Last intermediate gear of a hobby servo, and the most heavily loaded one before the output. It spins on a fixed Ø0.9 steel pin. Datum: pin axis and the gear's lowest plane, z = 0, mm.

- Input at x = 5.5: 11 teeth, module 0.25, shift 0.6, tip Ø3.48, z = −0.2 to 2.25. Reduction 2.91:1.
- Output at x = 5.5: wheel of 23 teeth, module 0.35, tip Ø8.96, z = 2.3 to 6.45, lowered in from above. Reduction 3.29:1.
- Pressure angle 20°.
- It rests on the toothed end of a turning gear, tip Ø2.58, chamfered to a flat of Ø1.98, at z = −0.05. A second wheel turns below z = −0.2.
- Room: Ø9.7 low down, Ø3.8 from z = 2.4, narrowing to Ø3.7 at a ceiling at z = 6.65.
- 43 mN·m at stall, 285 rpm, greased, humid air.
- 200,000 pieces yearly.

At stall the small teeth push with 42.6 / 1.28 = 33 N. By estimate their roots come above 50 MPa, which moist nylon would not stand. Acetal yields near 65 MPa and keeps its strength in humid air, so this gear is moulded in acetal.

The ratios give 32 teeth on the wheel and 7 on the pinion. Seven teeth need a large outward shift, 0.6 module, to keep thick roots. The tip is then 3.4 mm, which clears the narrow bore by at least 0.15 mm, and the rim round the 0.94 mm bore is 0.5 mm.

The pinion runs up to 6.5 mm, just past the top of the output wheel, and leaves 0.15 mm of end play. The wheel is 2.1 mm thick.

Underneath, a hub 2.6 mm across rests on the gear below. A well 0.8 mm deep surrounds it and hides the gate's stub.

The part in FreeCAD (millimetres):

```python
"""Third gear."""

import math
import FreeCAD as App
import Part
from FreeCAD import Vector

DRAFT = 0.6
EDGE_R = 0.1
CENTRES = 5.5
PIN_D = 0.9
BORE_PLAY = 0.04
LEAD_IN = 0.3
STAGES = [(0.2, 9, 46, 0.45, 2.35, 9.4), (0.2, 10, 44, 0.55, 2.58, 9.24), (0.25, 11, 32, 0.6, 3.48, 8.5), (0.35, 7, 23, 0.6, 3.4, 8.96)]
PRESSURE_ANGLE, BACKLASH, ROOT_GAP = 20, 0.1, 0.15  # backlash and root gap in modules
TOOTH_LEAD = 0.2  # the pinions' upper ends are chamfered for the wheel that drops into them
GEAR_FACE = (0.8, 1.15, 2.1)
GEAR_H = (2.3, 3.6, 6.5)
WELL_D, WELL_H, THIRD_HUB_D = (4.8, 6.6, 5.8), (0.2, 0.3, 0.8), 2.6
POT_SHAFT_D = 1.4


def polar(radius, degrees):
    return Vector(radius * math.cos(math.radians(degrees)), radius * math.sin(math.radians(degrees)), 0)


def involute(angle):
    return math.tan(angle) - angle


def spline(points):
    curve = Part.BSplineCurve()
    curve.interpolate(points)
    return curve.toShape()


def teeth(module, count, shift, tip_d, mate_d):
    """Involute spur outline with rounded roots that clear the mate's tips; a tooth points along +x."""
    alpha = math.radians(PRESSURE_ANGLE)
    pitch_r, step = module * count / 2, 360 / count
    base_r, tip_r = pitch_r * math.cos(alpha), tip_d / 2
    root_r = CENTRES - mate_d / 2 - ROOT_GAP * module
    thickness = module * (math.pi / 2 + 2 * shift * math.tan(alpha) - BACKLASH / 2)

    def half_angle(radius):
        roll = math.acos(min(base_r / radius, 1))
        return math.degrees(thickness / 2 / pitch_r + involute(alpha) - involute(roll))

    heel_r = root_r + 0.25 * module
    start_r = max(base_r, heel_r)
    flank = [(r, half_angle(r)) for r in (heel_r, start_r + 0.15 * (tip_r - start_r), start_r + 0.55 * (tip_r - start_r), tip_r)]
    rise, fall = ([polar(r, side * a) for r, a in flank] for side in (-1, 1))
    tooth = [
        spline(rise),
        Part.LineSegment(rise[-1], fall[-1]).toShape(),
        spline(fall[::-1]),
        Part.Arc(fall[0], polar(root_r, step / 2), polar(heel_r, step - flank[0][1])).toShape(),
    ]
    outline = [edge.rotated(Vector(0, 0, 0), Vector(0, 0, 1), k * step) for k in range(count) for edge in tooth]
    return Part.Face(Part.Wire(outline))


def pinion_teeth(stage, z, height):
    module, count, _, shift, tip_d, mate_d = STAGES[stage]
    outline = teeth(module, count, shift, tip_d, mate_d)
    pinion = outline.translated(Vector(0, 0, z)).extrude(Vector(0, 0, height))
    lead_at = Vector(0, 0, z + height - 2 * TOOTH_LEAD)
    lead = Part.makeCylinder(tip_d / 2 + LEAD_IN, 2 * TOOTH_LEAD, lead_at)
    lead = lead.cut(Part.makeCone(tip_d / 2 + LEAD_IN, tip_d / 2 - LEAD_IN, 2 * TOOTH_LEAD, lead_at))
    return pinion.cut(lead)


def wheel_outline(stage):
    """The wheel's shift makes up the common centre distance."""
    module, pinion, count, shift, mate_d, tip_d = STAGES[stage]
    alpha = math.radians(PRESSURE_ANGLE)
    working = math.acos(module * (pinion + count) / 2 * math.cos(alpha) / CENTRES)
    both_shifts = (involute(working) - involute(alpha)) * (pinion + count) / 2 / math.tan(alpha)
    return teeth(module, count, both_shifts - shift, tip_d, mate_d)


def gear_bore(index):
    """Radius; the second gear spins on the potentiometer's shaft, the others on the pin."""
    return ((PIN_D, POT_SHAFT_D, PIN_D)[index] + BORE_PLAY) / 2


def gear_underside(index):
    """The well and the bore's lead-in; the third gear, index 2, has a hub in its well"""
    bore, depth = gear_bore(index), WELL_H[index]
    narrowing = depth * math.tan(math.radians(DRAFT))
    hollow = Part.makeCone(WELL_D[index] / 2, WELL_D[index] / 2 - narrowing, depth)
    hollow = hollow.makeFillet(EDGE_R, [e for e in hollow.Edges if e.CenterOfMass.z > 0.9 * depth])
    if index == 2:
        hollow = hollow.cut(Part.makeCone(THIRD_HUB_D / 2 - narrowing, THIRD_HUB_D / 2, depth))
    lead_at = Vector(0, 0, 0 if index == 2 else depth)
    return hollow.fuse(Part.makeCone(bore + LEAD_IN, bore, LEAD_IN, lead_at))


index = 2

gear = wheel_outline(index).extrude(Vector(0, 0, GEAR_FACE[index]))
gear = gear.fuse(pinion_teeth(index + 1, GEAR_FACE[index], GEAR_H[index] - GEAR_FACE[index])).removeSplitter()
gear = gear.cut(Part.makeCylinder(gear_bore(index), GEAR_H[index]))
gear = gear.cut(gear_underside(index))

result = gear
Part.show(result)
```
